This shield closes the rear of a servo motor and houses its sliding bearing and its resolver. Depths run rearward from the joint face; places and angles are seen from the rear, with x to the right, y up and angles anticlockwise from x.

- Motor housing: 70 mm square, bore 61 x 8 mm, M4 threads at 45° on a 75 mm circle, 3 mm dowel at (16, -30.2).
- Bearing: 28 mm outside, from -5.5 to 2.5 mm, 34 N radial; it must slide as the motor warms. A 27/21 mm wave washer behind it works in 2.2 mm.
- Resolver: 36.83 mm diameter, 16 mm long, front at 6 mm, clamping step at 15 mm. It turns for setting. Three M3 clamp screws sit on a 21.7 mm radius at 30°, 150° and 270°.
- Signal receptacle: 26 mm square foot, 35 mm above the axis, centred at 14.5 mm, M2.5 screws on a 19.8 mm square.
- A two-wire plug, 3.1 x 3.6 mm, passes from the motor to the resolver.
- Shaft ends at 31.5 mm. Cover: 52.95 mm spigot, four M3 screws at 45° on a 30 mm radius.
- IP65; 1,200 a year.

Bearing and resolver must run true to the spigot. I turn the piece from 70 mm square 6061-T6 bar, whose flat top also seats the receptacle.

- It is 33.5 mm long behind the joint, 2 mm more than the shaft reaches.
- The bearing seat is 28.02 mm, so the outer ring slides. A web 1.3 mm thick separates the wave washer from the resolver.
- The resolver's seat runs from 6 to 13 mm, leaving its clamping step 2 mm above the floor. Round it, a 53 mm chamber gives room for clamps and leads.
- A 5.8 mm hole on a 22.5 mm radius takes a sleeve for the plug and its wires. It leaves 1.2 mm to the resolver's seat.
- A 15.5 mm opening from the top reaches the chamber.
- Counterbores 3 mm deep seat the long corner screws. These lie outside the spigot's O-ring, and the cover and receptacle threads are blind.

The part in CadQuery (millimetres):

```python
"""Rear housing."""

import cadquery as cq
from math import cos, radians, sin, tan

SQUARE = 70
EDGE, LEAD_IN = 0.3, 0.5
SPIGOT_PLAY = 0.05
CORNERS = (45, 135, 225, 315)
PITCH = {2.5: 0.45, 3: 0.5, 4: 0.7}
CLEARANCE = {2.5: 2.7, 3: 3.4, 4: 4.5}
GROOVE_W = 2
GROOVE_DEPTH = 1.2
DOWEL_D, DOWEL_L = 3, 8  # clocks each shield
DOWEL_HOLE = DOWEL_L / 2 + 0.5
DOWEL_FREE = DOWEL_D + 0.2
FLANGE_T = 13.5
BOLT_CIRCLE = 75
COUNTERBORE_D = 7.5
REAR_BEARING, REAR_BEARING_X = (12, 17.1, 17.7, 28, 8), 154.5
WAVE_ROOM = 2.2
HOUSING_L = 146.5
REAR_BORE = 61
BORE_LEAD, BORE_LEAD_L = 0.5, 1.2  # eases the O-rings in
TIE_SINK = 3
REAR_DOWEL_AT = (16, -30.2)
REAR_X = FLANGE_T + HOUSING_L
REAR_L, REAR_D, REAR_CHAMFER = 33.5, 88.5, 2.5
REAR_SPIGOT_L, REAR_GROOVE, REAR_WEB_D = 6, -4, 22
RESOLVER_Z, CHAMBER_Z, CHAMBER_D = 6, 13, 53
LEAD_HOLE_D, LEAD_HOLE_R, LEAD_HOLE_ANGLE, OPENING_FLOOR = 5.8, 22.5, -30, 22
COVER_SCREW_R, COVER_THREAD = 30, 7
RESOLVER_D = 36.83
CLAMP_R, CLAMP_ANGLES, CLAMP_THREAD = 21.7, (30, 150, 270), 5.5
SIGNAL_X = 174.5
FOOT_PITCH = 19.8
FOOT_THREAD = 4.5
OPENING_D = 15.5


def polar(r, angle):
    return r * cos(radians(angle)), r * sin(radians(angle))


def tap_drill(d, thread):
    """Diameter and depth of the hole under a blind thread."""
    return d - PITCH[d], thread + 1.6 * PITCH[d]


CORNER_HOLES = [polar(BOLT_CIRCLE / 2, a) for a in CORNERS]
COVER_SCREWS = [polar(COVER_SCREW_R, a) for a in CORNERS]
CLAMPS = [polar(CLAMP_R, a) for a in CLAMP_ANGLES]
LEAD_HOLE_AT = polar(LEAD_HOLE_R, LEAD_HOLE_ANGLE)


def ring_groove(d, z):
    """An O-ring groove in a spigot for a bore d, from z upward."""
    land, root = (d - SPIGOT_PLAY) / 2, d / 2 - GROOVE_DEPTH
    return [(land, z), (root, z), (root, z + GROOVE_W), (land, z + GROOVE_W)]


def section(points):
    """Half a round piece's section, from (radius, z) points."""
    return cq.Workplane("XZ").polyline(points).close()


def blind_hole(d, depth, thread_d=None, thread=0):
    """What a drill, and a tap after it, take out below z = 0."""
    point = [(d / 2, -depth), (0, -depth - d / 2 * tan(radians(20)))]
    mouth = [(thread_d / 2, 0), (thread_d / 2, -thread), (d / 2, -thread)] if thread else [(d / 2, 0)]
    return section([(0, 0), *mouth, *point]).revolve(360, (0, 0, 0), (0, 1, 0))


def tapped_hole(d, thread):
    return blind_hole(*tap_drill(d, thread), d, thread)


def dowel_hole(d):
    return blind_hole(d, DOWEL_HOLE + 1)


def at_each(places, hole):
    """Copies of a hole at a workplane's points."""
    return places.eachpoint(lambda loc: hole.val().moved(loc), True)


def from_above(points, z):
    return cq.Workplane("XY", origin=(0, 0, z)).pushPoints(points)


REAR_SPIGOT_R = (REAR_BORE - SPIGOT_PLAY) / 2
REAR_SEAT_R = (REAR_BEARING[3] + 0.02) / 2  # the outer ring slides as the motor warms
WAVE_Z = REAR_BEARING_X + REAR_BEARING[4] - REAR_X
RESOLVER_SEAT_R = (RESOLVER_D + 0.03) / 2
REAR_SPIGOT_SIDE = [
    (REAR_SPIGOT_R - LEAD_IN, -REAR_SPIGOT_L), (REAR_SPIGOT_R, LEAD_IN - REAR_SPIGOT_L), (REAR_SPIGOT_R, 0),
    (REAR_D / 2 - EDGE, 0), (REAR_D / 2, EDGE),
]
REAR_COVER_SIDE = [(REAR_D / 2 - REAR_CHAMFER, REAR_L), (REAR_D / 2, REAR_L - REAR_CHAMFER)]
REAR_BEARING_SEAT = [
    (REAR_SEAT_R + LEAD_IN, -REAR_SPIGOT_L), (REAR_SEAT_R, LEAD_IN - REAR_SPIGOT_L),
    (REAR_SEAT_R, WAVE_Z + WAVE_ROOM), (REAR_WEB_D / 2, WAVE_Z + WAVE_ROOM),
]
REAR_CHAMBER = [
    (CHAMBER_D / 2 + BORE_LEAD, REAR_L), (CHAMBER_D / 2, REAR_L - BORE_LEAD_L), (CHAMBER_D / 2, CHAMBER_Z),
    (RESOLVER_SEAT_R + LEAD_IN, CHAMBER_Z), (RESOLVER_SEAT_R, CHAMBER_Z - LEAD_IN), (RESOLVER_SEAT_R, RESOLVER_Z), (REAR_WEB_D / 2, RESOLVER_Z),
]

# The receptacle's centre on the flat top, whose normal is the piece's +y
signal = cq.Workplane("ZX", origin=(0, SQUARE / 2, SIGNAL_X - REAR_X))

rear = (
    section(REAR_SPIGOT_SIDE + REAR_COVER_SIDE[::-1] + REAR_CHAMBER + REAR_BEARING_SEAT[::-1])
    .revolve(360, (0, 0, 0), (0, 1, 0))
    .intersect(cq.Workplane("XY").box(SQUARE, SQUARE, 2 * SQUARE))
    .cut(section(ring_groove(REAR_BORE, REAR_GROOVE)).revolve(360, (0, 0, 0), (0, 1, 0)))
    .copyWorkplane(cq.Workplane("XY", origin=(0, 0, REAR_L)))
    .pushPoints(CORNER_HOLES)
    .cboreHole(CLEARANCE[4], COUNTERBORE_D, TIE_SINK)
    .cut(at_each(from_above(COVER_SCREWS, REAR_L), tapped_hole(3, COVER_THREAD)))
    .cut(at_each(from_above(CLAMPS, CHAMBER_Z), tapped_hole(3, CLAMP_THREAD)))
    .copyWorkplane(cq.Workplane("XY", origin=(0, 0, CHAMBER_Z)))
    .pushPoints([LEAD_HOLE_AT])
    .hole(LEAD_HOLE_D)
    .cut(dowel_hole(DOWEL_FREE).rotate((0, 0, 0), (1, 0, 0), 180).translate((*REAR_DOWEL_AT, 0)))
    .cut(signal.circle(OPENING_D / 2).extrude(OPENING_FLOOR - SQUARE / 2))
    .cut(at_each(signal.rarray(FOOT_PITCH, FOOT_PITCH, 2, 2), tapped_hole(2.5, FOOT_THREAD)))
)

result = rear
```
